Outer half of a drone arm's folding joint. Datum: the joint's face and the arm's axis.

- Fixed half: flat face 28 mm across with a 17 mm bore. The 5 mm hinge pin is vertical, 22.5 inboard and 19.5 beside the axis, in a fork 20.6 high; a bush and springs take 2.5 above and below. The fork's back wall is 7 inboard of the pin. A slot 13.4 high lies beside the bore.
- Clamping sleeve: slides over from outside; bore 28.06, closing by a 45 degree cone from 10 mm outboard.
- Arm: carbon tube 25 x 23, starting 14.5 outboard, bonded, with a 2 mm pin. It stands rolled 3 degrees, one way on two arms and the other way on two.
- Leads pass through and must not chafe.
- Folds 125 degrees to a stop.
- Rotor: 65 N upward, 234 outboard.
- 1,600 a year.

This piece carries 65 N x 234 mm = 15.2 N m from tube to joint, and its slender knuckle also takes the folding stop. So it is 7075, turned for everything round the arm's axis and then milled round the pin.

The 28 mm flange ends in a 45 degree cone, by which the sleeve draws the face home. Beyond it a 22.9 mm spigot, 27.5 long, gives the tube its bond. The spigot's thinnest part, 22.9 x 20, would see 28 MPa if the tube took nothing.

The knuckle is 15.6 high, which is the fork less the bush and springs. A heel on it meets the fork's back wall at 125 degrees. A tongue 13 high joins knuckle to flange and lies in the slot.

Two pin holes, each 3 degrees off vertical on opposite sides, let the same piece serve every arm, turned over. The bore's mouth is chamfered for the leads, but only on the half away from the tongue. The rest of its edge, the tongue's inner end and the bore's two edges toward the tube (at the step from 17 to 20, and at the spigot's end) would chafe the leads if they were left sharp, so they are rounded by 0.5. The bore hollows the tongue by up to 0.5, and would cut a new edge across its rounded end; so it tapers there, and the hollow runs out 9 short of that end. The pin holes are deburred where they break into the bore.

The model, in CadQuery:

```python
"""Moving hinge half. x runs outward along the arm's axis, with the joint's face at x = 54; the pin lies toward +y, and z runs along it."""

import math
import cadquery as cq

rotor_tilt = 3
stub_bore = 17
lug_x = 24.5
pin_x = 31.5
pin_y = 19.5
pin_d = 5
knuckle_r = 6
window_gap = 20.6
spring_free = 0.95
spring_shim = 0.3
spring_play = 0.3
thrust_t = spring_shim + 2 * spring_free + spring_play
knuckle_h = window_gap - 2 * thrust_t
tongue_h, tongue_in, tongue_out = 13, 8, 12.4
joint_x = 54
tube_x = 68.5
spigot_end = 96
flange_d, cone_x, bell_mouth = 28, 64, 1.2  # the sleeve's collar draws this flange home by its cone
fold_angle = 125
sleeve_x = 44
tube_pin_x = 73.5
tube_d, tube_bore = 25, 23
lead_round = 0.5  # on the edges that would chafe the leads


def polar(r, degrees):
    return r * math.cos(math.radians(degrees)), r * math.sin(math.radians(degrees))


def turned(profile):
    """Revolves a profile of (diameter, place along the axis)."""
    return cq.Workplane("XY").polyline([(x, d / 2) for d, x in profile]).close().revolve(360, (0, 0, 0), (1, 0, 0))


def heel():
    """The knuckle's corner that meets the back of the window when the arm is folded."""
    reach = 8.5
    x, y = polar(reach, 180 - math.degrees(math.acos((pin_x - lug_x) / reach)) - fold_angle)
    return pin_x + x, pin_y + y


def knuckle():
    corner = [(pin_x, pin_y), (pin_x + 4, pin_y - 4), (heel()[0], pin_y - 2), heel(), (pin_x + 2.5, pin_y + 5.3)]
    return (
        cq.Workplane("XY")
        .center(pin_x, pin_y)
        .circle(knuckle_r)
        .extrude(knuckle_h / 2, both=True)
        .union(cq.Workplane("XY").polyline(corner).close().extrude(knuckle_h / 2, both=True))
    )


def tongue_plan():
    return [(pin_x, pin_y - knuckle_r + 0.5), (pin_x + 6.5, tongue_in), (joint_x, tongue_in), (joint_x, tongue_out),
            (sleeve_x - 1, tongue_out), (heel()[0], pin_y - 2), (pin_x, pin_y)]


def cone_point(d):
    """Where the flange's 45 degree cone is d across."""
    return d, cone_x + (flange_d - d) / 2


def spigot_profile():
    """From the end that is glued into the tube, over the tube's shoulder and the cone, to the joint's face."""
    spigot, neck = tube_bore - 0.1, tube_d + 0.1
    return [(spigot - 1, spigot_end), (spigot, spigot_end - 0.5), (spigot, tube_x), (neck, tube_x), cone_point(neck), cone_point(flange_d), (flange_d, joint_x)]


def spigot_bore():
    return [(stub_bore + 3, spigot_end), (stub_bore + 3, tube_x + 8), (stub_bore, tube_x + 8)]


half = (
    turned([(0, spigot_end), *spigot_profile(), (0, joint_x)])
    .union(knuckle())
    .union(cq.Workplane("XY").polyline(tongue_plan()).close().extrude(tongue_h / 2, both=True))
)
half = (
    half.edges("|Z")
    .edges(cq.selectors.NearestToPointSelector((pin_x + 6.5, tongue_in, 0)))
    .fillet(lead_round)
)

# the bore tapers in the tongue, so that its hollow runs out short of the rounded end
half = half.cut(
    turned([(0, spigot_end), *spigot_bore(), (stub_bore, joint_x - 1), (stub_bore - 2, joint_x - 13), (0, joint_x - 13)])
)
for x in (tube_x + 8, spigot_end):  # the bore's edges toward the tube
    half = (
        half.edges("%CIRCLE")
        .filter(lambda e: abs(e.Center().x - x) < 0.1)
        .sort(lambda e: e.Length())[0]
        .fillet(lead_round)
    )

# the mouth is chamfered opposite the tongue, in whose hollow the leads lie
r = stub_bore / 2 + bell_mouth
half = half.cut(
    cq.Workplane("XZ")
    .polyline([(joint_x, r - 3), (joint_x, r), (joint_x + 3, r - 3)])
    .close()
    .revolve(180, (0, 0, 0), (1, 0, 0))
)
for z in (r - 3, 3 - r):
    half = half.cut(cq.Workplane(obj=cq.Solid.makeCone(3, 0, 3, cq.Vector(joint_x, 0, z), cq.Vector(1, 0, 0))))

# the rest of its edge is rounded, as far as the tongue's inner face
round_x, round_y = joint_x + lead_round, stub_bore / 2 + lead_round
mid_x, mid_y = polar(lead_round, 225)
rounding = (
    cq.Workplane("XY")
    .moveTo(round_x - 4 * lead_round, round_y - 4 * lead_round)
    .lineTo(round_x, round_y - 4 * lead_round)
    .lineTo(round_x, round_y - lead_round)
    .threePointArc((round_x + mid_x, round_y + mid_y), (round_x - lead_round, round_y))
    .lineTo(round_x - 4 * lead_round, round_y)
    .close()
    .revolve(360, (0, 0, 0), (1, 0, 0))
    .cut(cq.Workplane("XY", origin=(joint_x, tongue_in, 0)).box(10, 10, 10, centered=(True, False, True)))
)
half = half.cut(rounding)

half = half.cut(
    cq.Workplane("XY", origin=(pin_x, pin_y, 0)).circle((pin_d + 0.03) / 2).extrude(knuckle_h / 2, both=True)
)
for roll in (-rotor_tilt, 180 + rotor_tilt):  # one pin hole for each hand
    half = half.cut(
        cq.Workplane("XY", origin=(tube_pin_x, 0, tube_d / 2))
        .circle(2 / 2)
        .extrude(-5)
        .rotate((0, 0, 0), (1, 0, 0), roll)
    )

result = half
```
